Owners read a mower's cutting height from a ring around its setting dial. The ring also keeps the dial from being pulled off. All sizes are taken from the dial's axis and from the seat that the ring is glued to.

- Seat: a flat step from 74 to 90.4 mm across, in a recess 2.5 mm deep. Inside 74 mm the floor drops away by 2.6 mm.
- Dial: 50 mm across where it passes the ring. Its flange, 58 mm across, turns underneath, with its top 0.3 mm below the seat plane.
- Scale: 40 mm of cutting height over 320 degrees, from 60 mm down to 20 as the dial turns anticlockwise, readable to less than 2 mm, with every 10 mm standing out.
- Outdoors, in rain and sun.
- One per mower, 150,000 a year.

A flat ring does both jobs. It is 90 mm across, 2 mm thick and moulded in black ASA. Sun makes ABS brittle in time, even black, and this ring holds the dial; ASA stands up to sun far better, shrinks about as much and can be glued as well. Glued into its recess it ends 0.5 mm below the recess's edge. Nothing keys it there, so it is turned to agree with the dial before the glue sets.

The bore is 51.6 mm, 0.8 mm clear of the dial all round. It covers the dial's flange by 3.2 mm on every side, so the dial turns but cannot lift out.

Thirty-three ticks, 0.4 mm deep, stand 10 degrees apart, one for each 1.25 mm of height. Five wider ones mark every 10 mm. These are all alike, and without figures an owner could not tell 20 mm from 60. So they carry the figures 60, 50, 40, 30 and 20, anticlockwise from the blank 40 degrees, 4 mm high, centred 35 mm from the axis and as deep as the ticks. The figures have straight strokes 0.6 mm wide, and all stand upright when the 60 is at the top. They are sunk into the surface by the mould itself, so there is no print to wear off.

The top face shows and the outer edge has to fit, so the plastic enters from the underside, 33 mm from the axis. There the floor below drops away, and the gate's stub touches nothing.

The part in build123d (millimetres):

```python
"""Scale ring of black ASA, round the dial's axis. Its seat lies at z = 273, and its ticks and figures face up."""

from functools import cache
from build123d import *

CUT_HIGH, CUT_LOW = 60, 20
DIAL_SWEEP = 320
STROKE = CUT_HIGH - CUT_LOW
SCALE_R, SCALE_Z, TICK_R, TICKS = 45, 275, 41, 33
KNOB_R = 25

# Figures 4 high and 2.4 wide, of straight strokes (x, y, width, height): top, middle, foot, upper left and right, lower left and right
FIGURE_R, DIGIT_X = 35, (-1.6, 1.6)
STROKES = [(0, 1.7, 2.4, 0.6), (0, 0, 2.4, 0.6), (0, -1.7, 2.4, 0.6), (-0.9, 0.85, 0.6, 2.3), (0.9, 0.85, 0.6, 2.3), (-0.9, -0.85, 0.6, 2.3), (0.9, -0.85, 0.6, 2.3)]
DIGITS = {"0": (0, 2, 3, 4, 5, 6), "2": (0, 1, 2, 4, 5), "3": (0, 1, 2, 4, 6), "4": (1, 3, 4, 6), "5": (0, 1, 2, 3, 6), "6": (0, 1, 2, 3, 5, 6)}


@cache
def make_scale_ring():
    with BuildPart() as ring:
        with BuildSketch(Plane.XY.offset(SCALE_Z - 2)):
            Circle(SCALE_R)
            Circle(KNOB_R + 0.8, mode=Mode.SUBTRACT)
        extrude(amount=2)
        # A tick for every 1.25 of cutting height, a wide one for every 10
        with BuildSketch(Plane.XY.offset(SCALE_Z)):
            with PolarLocations(TICK_R, TICKS, 90, DIAL_SWEEP, endpoint=True):
                Rectangle(2.6, 1)
            with PolarLocations(TICK_R, STROKE // 10 + 1, 90, DIAL_SWEEP, endpoint=True):
                Rectangle(3.4, 1.8)
            # The height in figures at each wide tick, all upright
            for k, height in enumerate(range(CUT_HIGH, CUT_LOW - 1, -10)):
                with PolarLocations(FIGURE_R, 1, 90 + 10 * k * DIAL_SWEEP / STROKE, rotate=False):
                    for digit, middle in zip(str(height), DIGIT_X):
                        for x, y, wide, high in (STROKES[n] for n in DIGITS[digit]):
                            with Locations((middle + x, y)):
                                Rectangle(wide, high)
        extrude(amount=-0.4, mode=Mode.SUBTRACT)
    return ring.part


result = make_scale_ring()
```
